We need the block that holds the free end of a 12 mm ball screw; 600 a year. Measure from the screw's axis and the block's inner face.

- Bed: 44 wide between shoulders 2 high, 17 below the axis, with M4 threads 16.5 to either side, 6 behind the inner face. The block must centre the screw within a few hundredths.
- Bearing: 626 (6 × 19 × 6), on the screw from 5 to 11 behind the inner face. It must be free to slide as the screw lengthens.
- Carriage: passes 16 above the axis.
- Nut block: 42 wide, with a 24.5 bore, arrives at the inner face. A rubber bumper, 8 across and 11 long, must stand 9 proud to meet it, with up to 400 N.
- On one screw in three, a brake 32 across sits on the outer face. Its 3.2 holes are at (−9.5, −9.5) and (9.5, 9.5).

The bore has to land on the screw's line without adjustment, so I mill the block from 6061-T6 and cut foot, flanks and bore in one set-up. It is 43.94 wide, which leaves 0.06 in the bed. Each flank, and each shoulder of the bed, is held within ±0.015 of its place, so the block still goes in and sits at most 0.06 off the line. The foot's corners have 0.5 chamfers to lead it in.

The 19 mm bore, to H7, runs straight through the 12 mm length. The outer ring has 0 to 0.03 of play and can slide, with 1 mm to go before the outer face.

The bumper sits in a recess 8.2 across and 2 deep, 16.5 beside the axis. There it meets the solid part of the nut block, between 12.25 and 21.

Two M4 cap screws, sunk 7.5, hold the block at half its length. A 400 N push on the bumper, 17 above the foot, loads them with 400 × 17 / 6 = 1,130 N, or about 570 N each.

The brake's two M3 threads go right through and leave 2.4 mm of wall to the bore. One block then serves every screw.

The model, in CadQuery:

```python
"""Tail block. Holds the floating bearing and, on one screw in three, the brake."""

import cadquery as cq

AXIS_H, BLOCK_W, BLOCK_TOP, BLOCK_SCREW_X, BLOCK_SINK = 17, 44, 15, 16.5, 7.5
TAIL_BLOCK_L = 12
BED_PLAY = 0.06
BED_LEAD_IN = 0.5
TAIL_BEARING = (6, 19, 6, 10.2)
BRAKE_HOLES = [(-9.5, -9.5), (9.5, 9.5)]
BUMPER_RECESS = 8.2
BUMPER_SINK = 2
CLEAR = {3: 3.4, 4: 4.5, 5: 5.5, 6: 6.6, 8: 9}
SINK = {3: 6.5, 4: 8, 5: 10, 6: 11}
SIDES = (-1, 1)


def both_halves(half):
    """A section from its half on +x."""
    return [*half, *((-x, y) for x, y in half[::-1] if x)]


def seat(body, d, lead_in=0.5):
    """Reamed or bored, with a lead-in."""
    return body.faces(">Z").workplane(origin=(0, 0, 0)).cskHole(d, d + 2 * lead_in, 90)


def block_section():
    """Foot and flanks of the block, which are cut in one set-up with its bore."""
    side = (BLOCK_W - BED_PLAY) / 2
    half = [(side - BED_LEAD_IN, -AXIS_H), (side, BED_LEAD_IN - AXIS_H), (side, BLOCK_TOP)]
    return cq.Workplane("XY").polyline(both_halves(half)).close()


block = block_section().extrude(-TAIL_BLOCK_L)
block = seat(block, TAIL_BEARING[1])
block = block.faces(">Z").workplane(origin=(0, 0, 0)).pushPoints(BRAKE_HOLES).hole(3)
block = (
    block.faces(">Z")
    .workplane(origin=(0, 0, 0))
    .center(BLOCK_SCREW_X, 0)
    .hole(BUMPER_RECESS, BUMPER_SINK)
)
block = (
    block.faces(">Y")
    .workplane(origin=(0, BLOCK_TOP, -TAIL_BLOCK_L / 2))
    .pushPoints([(s * BLOCK_SCREW_X, 0) for s in SIDES])
    .cboreHole(CLEAR[4], SINK[4], BLOCK_SINK)
)

result = block
```
